- Passes a gearmotor's torque to an idler gear in a robot's drive.
- Stations run from the motor's face. The 8 mm shaft has a shoulder at 4.5 mm and ends at 21 mm with an M3 thread for a screw and washer. Its key is 3 mm wide, from 5.5 to 19.5 mm, its top 5.2 mm from the axis.
- Idler: 28 teeth, module 1.25, 20°, axis 28.75 mm away, teeth from 4.25 to 14.25 mm.
- In four of six places a 15 x 24 x 5 bearing supports the outer end, from 16 to 21 mm; its inner ring is 17.9 mm across.
- The motor's four screws, on a 26 mm circle, lie behind the gear. A fitter must reach them without a puller.
- Torque 9 Nm when an overload clutch slips; up to 960 rpm, in grease.
- 18 a year.

The centre distance and the idler leave 18 teeth, which a standard hob cuts at 20° without undercut. At 9 Nm the tooth force is 9/0.01125 = 800 N. On a 9 mm face that bends the tooth roots at about 230 MPa, so the gear is hobbed in 16MnCr5 and case-hardened.

The teeth are 1 mm narrower than the idler's and stay inside its face. Beyond them a 17.9 mm collar sets the bearing's place, and a ground 15 mm journal carries it. The same piece serves where there is no bearing.

The bore is 8.03 mm, a sliding fit, so the gear comes off by hand once its end screw is out. It ends 0.5 mm beyond the shaft, so the washer clamps the gear and not the shaft's end. The keyway lies under a tooth gap. At its corners it leaves 4.1 mm of steel under the tooth roots, and 1.9 mm in the journal.

The part in build123d (millimetres):

```python
"""Pinion. z = 0 lies on the shaft's shoulder, 4.5 mm from the motor's face. Where a bearing carries the journal, it takes about 450 N of the 800 N on the teeth."""

import math
from build123d import *

PITCH = 10
PULLEY_TEETH = 40
PITCH_R = PULLEY_TEETH * PITCH / math.tau
LEAD_IN = 0.5
PRESS = 0.01
B6802 = (15, 24, 5, 17.9)
MODULE = 1.25
PINION_TEETH = 18
BACKLASH = 0.08
PINION_W = 9
MOTOR_SHAFT = 8
MOTOR_KEY = 3
MOTOR_KEY_TOP = 5.4
MOTOR_SHAFT_L = 21
STAGE = 16.5  # from the gear housing's base to the motor's face, where the pinion has a bearing
HOUSING_FLOOR = 4
HOUSING_H = 32.5
END_GAP = 0.5


def polar(radius, degrees):
    return radius * math.cos(math.radians(degrees)), radius * math.sin(math.radians(degrees))


def chamfered(profile):
    """A lathe profile (r, z) in which each corner with a third figure is chamfered by it."""
    points = []
    for k, (r, z, *size) in enumerate(profile):
        if not size:
            points.append((r, z))
            continue
        for other in (profile[k - 1], profile[(k + 1) % len(profile)]):
            share = size[0] / math.dist((r, z), other[:2])
            points.append((r + (other[0] - r) * share, z + (other[1] - z) * share))
    return points


def half_section(profile):
    return Face(Wire.make_polygon([(r, 0, z) for r, z in chamfered(profile)]))


def raise_by(sketch, z, height, mode=Mode.ADD):
    extrude(Pos(0, 0, z) * sketch, amount=height, dir=(0, 0, 1), mode=mode)


def cut_by(sketch, z, height):
    raise_by(sketch, z, height, Mode.SUBTRACT)


def keyway(width, top, z, length):
    with Locations((0, 0, z)):
        Box(top, width, length, align=(Align.MIN, Align.CENTER, Align.MIN), mode=Mode.SUBTRACT)


def toothed(teeth, module, tip_r, pressure=20, shift=0, backlash=BACKLASH):
    """An involute outline with a gap on +x."""
    pitch_r, alpha = module * teeth / 2, math.radians(pressure)
    base_r, root_r = pitch_r * math.cos(alpha), pitch_r - module * (1.25 - shift)
    involute = lambda angle: math.tan(angle) - angle
    half_tooth = (module * (math.pi / 2 + 2 * shift * math.tan(alpha)) - backlash) / (2 * pitch_r)
    half_gap = lambda r: math.degrees(math.pi / teeth - half_tooth - involute(alpha) + involute(math.acos(min(base_r / r, 1))))
    radii = (root_r, pitch_r if base_r > root_r else (root_r + tip_r) / 2, tip_r)
    edges = []
    for k in range(teeth):
        gap, after = 360 * k / teeth, 360 * (k + 1) / teeth
        rising, falling = [polar(r, gap + half_gap(r)) for r in radii], [polar(r, after - half_gap(r)) for r in radii[::-1]]
        edges += [Edge.make_three_point_arc(polar(root_r, gap - half_gap(root_r)), polar(root_r, gap), rising[0]), Edge.make_three_point_arc(*rising),
                  Edge.make_three_point_arc(rising[2], polar(tip_r, (gap + after) / 2), falling[0]), Edge.make_three_point_arc(*falling)]
    return Face(Wire(edges))


def tip_radius(teeth):
    return MODULE * (teeth + 2) / 2


def cut_teeth(outline, z, width):
    """Cuts the gaps of a toothed outline out of a round blank."""
    cut_by(Face(Wire.make_circle(2 * PITCH_R), [outline.outer_wire()]), z, width)


PINION_BORE = MOTOR_SHAFT + 0.03  # it slides on over the key, and an end screw holds it; so it comes off by hand, and bares the motor's screws
PINION_Z, PINION_R, JOURNAL_D = HOUSING_FLOOR + 0.5, tip_radius(PINION_TEETH), B6802[0] + PRESS
PINION_L, PINION_COLLAR = MOTOR_SHAFT_L + END_GAP - PINION_Z, HOUSING_H - STAGE - PINION_Z
PINION_PROFILE = [(PINION_BORE / 2, 0, 0.3), (PINION_R, 0, 0.3), (PINION_R, PINION_W, 0.3), (B6802[3] / 2, PINION_W), (B6802[3] / 2, PINION_COLLAR, 0.3), (JOURNAL_D / 2, PINION_COLLAR),
                  (JOURNAL_D / 2, PINION_L, LEAD_IN), (PINION_BORE / 2, PINION_L, 0.3)]


def gear_outline(teeth):
    return toothed(teeth, MODULE, tip_radius(teeth))


with BuildPart() as pinion:
    revolve(half_section(PINION_PROFILE), Axis.Z)
    cut_teeth(gear_outline(PINION_TEETH), 0, PINION_W)
    keyway(MOTOR_KEY, MOTOR_KEY_TOP, 0, PINION_L)

result = pinion.part
```
